This little arm carries the right nose pad of metal sunglasses from the back of the rim. An optician bends it with pliers to suit each nose, and it must then stay where it is put.

Datum: the middle of the pad's pivot. The arm starts on the rim's back face, 1.7 mm toward the nose, 5.2 mm forward and 0.2 mm up. That face is titanium, about 1.3 mm wide, and looks toward the wearer, turned 12 degrees outward and 6 degrees up. The arm ends on the upper side of the pad's socket, 0.7 mm toward the nose, 1.0 mm back and 1.4 mm up. That side is titanium too, faces up, leaning 39 degrees toward the nose, and offers a strip 1 mm wide.

The pad carries up to 0.2 N in wear, about 8 mm from the arm. Sweat and skin oils reach everything here. 3,000 a year.

The two ends are only 6.4 mm apart, and a straight wire would leave the pliers little to work on. It would also run almost flat along the socket's upper side, with no end to butt on it, though it would meet the rim nearly square. The arm therefore runs as a gooseneck: 2.4 mm out from the rim, up, back over a crest, and down onto the socket. This gives about 11.7 mm of wire, square to the face at each end for a butt weld.

The wire is 0.9 mm grade 2 titanium. It fits the 1 mm strip on the socket and welds to both neighbours. In wear, 0.2 N at 8 mm gives 1.6/0.0716 = 22 MPa, far below the 275 MPa yield. It bends for good at about 20 N·mm, which pliers reach easily. The price is that a knock of about 2.5 N on the pad will move it too.

The three bends share one 1.4 mm radius, about one wire diameter on the inside, so the arm can be formed by hand over a template. Short straights remain between the bends.

CAD program (FreeCAD, mm):

```python
"""Pad arm right."""

import math
import FreeCAD as App
import Part
from FreeCAD import Vector

LENS_R, LENS_T = 88, 1.8  # front radius and thickness
MID_R = LENS_R - LENS_T / 2  # the sphere on which bevel and groove lie
LENS_AT = Vector(34.9, 0, 21.2)
WRAP, TILT = 5, 6
RIM_FACE = 1.3
RIM_DEPTH = 2.6
RIM_CORNERS = [(26.9, 18.7, 8), (14.9, 21.4, 50), (-28.7, 21.9, 8), (-27.7, 7.2, 60), (-26.2, -2.3, 23),
               (-11.9, -21.3, 18.5), (10.7, -21.7, 60), (25.4, -19.8, 11.5), (28.4, -1.7, 70)]
ARM_CORNER = 4  # the rim corner whose arc carries the arm
PAD_AT, PAD_SLANT, PAD_SPLAY = Vector(11.8, 8, 20.8), 39, 18  # at the middle of the lug's hole
BOX_W = 3
BOX_H = 3
BOX_SLOT = 1
ARM_D, ARM_UP = 0.9, 3.4
ARM_Y, ARM_OUT, ARM_SPAN, ARM_R = -0.5, 2.4, 3.8, 1.4  # its foot on the rim, and its gooseneck
SPHERE_CENTRE = Vector(0, 0, -MID_R)


def on_sphere(p):
    """Wraps a flat point onto the lens's sphere, so that tangent arcs stay tangent arcs."""
    k = 1 / (1 + (p.Length / (2 * MID_R)) ** 2)
    return Vector(k * p.x, k * p.y, 2 * MID_R * (k - 1))


def corner_arc(before, corner, after, radius):
    """Start, middle and end of the arc that rounds a corner."""
    back, ahead = (before - corner).normalize(), (after - corner).normalize()
    half = back.getAngle(ahead) / 2
    reach = radius / math.tan(half)
    inward = (back + ahead).normalize()
    return corner + back * reach, corner + inward * (radius / math.sin(half) - radius), corner + ahead * reach


def rim_arc(i):
    """The arc of the rim's outer edge at one of its corners."""
    before, corner, after = (Vector(x, y, 0) for x, y, _ in RIM_CORNERS[i - 1:i + 2])
    start, middle, end = (on_sphere(p) for p in corner_arc(before, corner, after, RIM_CORNERS[i][2]))
    return Part.Arc(start, middle, end).toShape()


def rim_station(arc, t):
    """Across the rim wire: x outward, y toward the wearer, z along the wire."""
    u = arc.FirstParameter + t * (arc.LastParameter - arc.FirstParameter)
    at, along = arc.valueAt(u), arc.tangentAt(u)
    outward = along.cross(at - SPHERE_CENTRE).normalize()
    return App.Placement(at, App.Rotation(outward, along.cross(outward), along, "ZXY"))


def turn(axis, angle):
    return App.Placement(Vector(0, 0, 0), App.Rotation(axis, angle))


X, Y, Z = Vector(1, 0, 0), Vector(0, 1, 0), Vector(0, 0, 1)
LENS_PLACE = App.Placement(LENS_AT, App.Rotation()) * turn(X, TILT) * turn(Z, WRAP) * turn(X, 90)
BOX = App.Placement(PAD_AT, App.Rotation()) * turn(Y, -PAD_SLANT) * turn(Z, -PAD_SPLAY) * turn(X, -90)


def arm_points():
    """From the back of the rim, over a gooseneck, down onto the pad box; the origin is the box's."""
    arc = rim_arc(ARM_CORNER)
    start, end = arc.valueAt(arc.FirstParameter), arc.valueAt(arc.LastParameter)
    seat = LENS_PLACE * rim_station(arc, (start.y - ARM_Y) / (start.y - end.y))
    root, knee = (seat.multVec(Vector(-RIM_FACE / 2, RIM_DEPTH / 2 + out, 0)) for out in (0, ARM_OUT))
    crest, foot = (BOX.multVec(Vector(0, -BOX_W / 2 - up, (BOX_H + BOX_SLOT) / 4)) for up in (ARM_UP, 0))
    return [p - PAD_AT for p in (root, knee, crest - Vector(0, ARM_SPAN, 0), crest, foot)]


def rounded_path(points, radius):
    """A polyline in space with all its inner corners rounded."""
    edges, at = [], points[0]
    for before, corner, after in zip(points, points[1:], points[2:]):
        start, middle, end = corner_arc(before, corner, after, radius)
        edges += [Part.LineSegment(at, start).toShape(), Part.Arc(start, middle, end).toShape()]
        at = end
    return Part.Wire(edges + [Part.LineSegment(at, points[-1]).toShape()])


points = arm_points()
path = rounded_path(points, ARM_R)
profile = Part.Wire(Part.Circle(points[0], points[1] - points[0], ARM_D / 2).toShape())
arm = path.makePipeShell([profile], True, False)

result = arm
Part.show(result)
```
